- Horizontal member of a welded cabinet base. It joins two legs at the front or rear, at floor or table level; one piece should serve all four places.
- Datum: mid-length, and the cabinet's outer face.
- Legs: 60 mm square, 1130 mm between their inner faces, flush with this member.
- On the side that faces the door opening, M6 screws hold door pivots at ±550 mm, 10 mm behind the outer face, and a centre bar at ±12 mm, 38 mm behind it.
- Two 60 mm square members butt against its inner side at ±450 mm.
- At table level, two pads at ±120 mm each press down with up to 1250 N.
- Doors weigh about 4 kg each. Indoor workshop.
- 120 a year.

The legs settle the length, 1130 mm, and a 60 mm section lies flush with them. I take square tube of S235 with a 4 mm wall, which welds well and only needs sawing beforehand.

Under the pads the bending moment is 1250 N x 445 mm = 556 N m, if the ends are taken as free. With one screw hole in the stretched wall that gives about 40 MPa, far below the steel's 235 MPa.

The 4 mm wall also takes the M6 threads directly, with four turns each. That is enough for light doors and saves weld nuts. The threads are cut after welding, so that heat can't pull the pivots out of line.

All four holes lie on one side and are symmetrical about mid-length. The same tube therefore fits above or below the opening when turned over, at the front and at the rear.

CAD program (build123d, mm):

```python
"""Long tube. The origin is at mid-length, in the middle of the section: the outer face is y = -30, and the side that faces the door opening is z = 30."""

import math
from build123d import *

UP = (0, 0, 1)
DOWN = (0, 0, -1)
RIGHT = (1, 0, 0)
BACK = (0, 1, 0)
CUT = Mode.SUBTRACT


def pair(half, middle=0):
    return (middle - half, middle + half)


def grid(xs, ys, zs):
    many = lambda v: v if isinstance(v, (tuple, list)) else [v]
    return [(x, y, z) for x in many(xs) for y in many(ys) for z in many(zs)]


PITCH = {3: 0.5, 4: 0.7, 5: 0.8, 6: 1, 8: 1.25, 10: 1.5, 12: 1.75, 16: 2}
CORE = {3: 2.5, 4: 3.3, 5: 4.2, 6: 5, 8: 6.8, 10: 8.5, 12: 10.2, 16: 14}
DRILL_POINT = 140
WIDTH = 1250
TUBE, TUBE_WALL, TUBE_R = 60, 4, 6
OPENING_W = WIDTH - 2 * TUBE
DOOR_GAP, DOOR_FOLD, DOOR_INSET = 3, 20, 12
DOOR_PIVOT_X = OPENING_W / 2 - DOOR_GAP - DOOR_INSET
MULLION_SCREW_XS = pair(12)
MULLION_SCREW_Y = 38


def at(point, way=UP, across=None):
    """A place whose z points along way; on an upright face its y points up."""
    across = across or (RIGHT if abs(way[2]) > 0.9 else Vector(UP).cross(Vector(way)))
    return Plane(point, across, way).location


def outline(corners, plane=Plane.XY):
    """A sketch through corners (u, v) or (u, v, radius)."""
    with BuildSketch(plane) as sketch:
        Polygon(*[c[:2] for c in corners], align=None)
        for u, v, radius in (c for c in corners if len(c) == 3 and c[2]):
            fillet(sketch.vertices().sort_by_distance((u, v, 0))[0], radius)
    return sketch.sketch


def rectangle(us, vs, radius=0):
    return [(us[0], vs[0], radius), (us[1], vs[0], radius), (us[1], vs[1], radius), (us[0], vs[1], radius)]


def prism(corners, axis, span, mode=Mode.ADD):
    """Extrudes an outline along X (corners are y, z), Y (x, z) or Z (x, y)."""
    plane, way = {"X": (Plane.YZ.offset(span[0]), RIGHT), "Y": (Plane.XZ.offset(-span[0]), BACK), "Z": (Plane.XY.offset(span[0]), UP)}[axis]
    extrude(outline(corners, plane), span[1] - span[0], dir=way, mode=mode)


def rounds(diameter, points, way, length, mode=Mode.ADD):
    with Locations(*[at(p, way) for p in points]):
        Cylinder(diameter / 2, length, align=(Align.CENTER, Align.CENTER, Align.MIN), mode=mode)


def drill(diameter, points, way, depth):
    rounds(diameter, points, way, depth, CUT)


def blind_hole(diameter, points, way, depth, angle=DRILL_POINT):
    """Holes that end in the drill's point; depth is that of the full diameter."""
    drill(diameter, points, way, depth)
    with Locations(*[at(p, way) * Pos(0, 0, depth) for p in points]):
        Cone(diameter / 2, 0, diameter / 2 / math.tan(math.radians(angle / 2)), align=(Align.CENTER, Align.CENTER, Align.MIN), mode=CUT)


def tap(size, points, way, depth, blind=True):
    """Tapped holes; a blind one is drilled three pitches deeper."""
    drill(size, points, way, depth)
    if blind:
        blind_hole(CORE[size], points, way, depth + 3 * PITCH[size])


def square_tube(axis, span):
    prism(rectangle(pair(TUBE / 2), pair(TUBE / 2), TUBE_R), axis, span)
    prism(rectangle(pair(TUBE / 2 - TUBE_WALL), pair(TUBE / 2 - TUBE_WALL), TUBE_R - TUBE_WALL), axis, span, CUT)


with BuildPart() as piece:
    square_tube("X", pair(OPENING_W / 2))
    tap(6, grid(pair(DOOR_PIVOT_X), (DOOR_FOLD - TUBE) / 2, TUBE / 2) + grid(MULLION_SCREW_XS, MULLION_SCREW_Y - TUBE / 2, TUBE / 2), DOWN, TUBE_WALL, False)

result = piece.part
```
